The carriage is driven by a pinion that hangs under it and runs along a rack at up to 0.94 m/s. People work beside the track. Give me a guard that keeps fingers and dropped screws away from the mesh.

Datum: the pinion's axis, at the underside of the plate from which it hangs; z up, x towards the rack.
- Pinion: 64 mm over its tips, from z = −12 to −36. Its shaft ends at −48.
- Rack: tooth tips at x = 28, top at z = −14. A bar of about the rack's width supports it from below.
- Cross ties pass under everything at z = −63.
- The plate has two M4 threads, 12 mm deep, at y = ±52.

Keep 3 mm from everything that passes. The guard carries no load but a hand's. Three a year.

A cup round the pinion, open only towards the rack, closes every other way in. At three a year a mould is out of the question, and a sheet metal cup would need several pieces. Printed in PA12, it is one piece with its floor and ears.

The cup is 90 mm across with a 3 mm wall, which leaves 10 mm round the pinion's tips. It is 54 mm deep: its floor lies 3 mm below the shaft's end and 9 mm above the ties.

On the rack's side everything beyond x = 25 is cut away up to z = −11. That keeps 3 mm from the tooth tips and 3 mm above the rack. Above the cut the ring stays whole, so it also covers the mesh from over the rack.

Two ears, 4 mm thick, take M4 screws from below, where a key can reach them.

The part in CadQuery (millimetres):

```python
"""Pinion guard. Hangs under the slide, and passes 3 clear of the rack"""

import cadquery as cq

CLEAR = {3: 3.4, 4: 4.5, 5: 5.5, 6: 6.6, 8: 9, 10: 11, 12: 13.5}
RAIL_SEAT = 125
TIE_H = 50
TIE_Z = 60
TIE_TOP = TIE_Z + TIE_H / 2
BLOCK_H = 45
RACK_H = 24
BEARER = 25
PINION_D = 60
BASE_Z = RAIL_SEAT + BLOCK_H
SLIDE_T = 22
GUARD_D, GUARD_H, GUARD_WALL, GUARD_EAR = 90, 54, 3, 4
MODULE = 2

GUARD_SCREWS = [(0, -52), (0, 52)]

over_rack = TIE_TOP + BEARER + RACK_H + 3 - (BASE_Z - SLIDE_T)
rack_side = PINION_D / 2 - MODULE - 3

ears = (
    cq.Workplane("XY")
    .slot2D(2 * GUARD_SCREWS[1][1] + 14, 14, 90)
    .extrude(-GUARD_EAR)
)
inside = (
    cq.Workplane("XY")
    .circle(GUARD_D / 2 - GUARD_WALL)
    .extrude(GUARD_WALL - GUARD_H)
)
rack_gap = cq.Workplane("XY", origin=(rack_side, 0, -GUARD_H)).box(
    GUARD_D - rack_side, 2 * GUARD_D, over_rack + GUARD_H, centered=(False, True, False)
)
screws = (
    cq.Workplane("XY")
    .pushPoints(GUARD_SCREWS)
    .circle(CLEAR[4] / 2)
    .extrude(-GUARD_EAR)
)

guard = (
    cq.Workplane("XY")
    .circle(GUARD_D / 2)
    .extrude(-GUARD_H)
    .union(ears)
    .cut(inside)
    .cut(rack_gap)
    .cut(screws)
)

result = guard
```
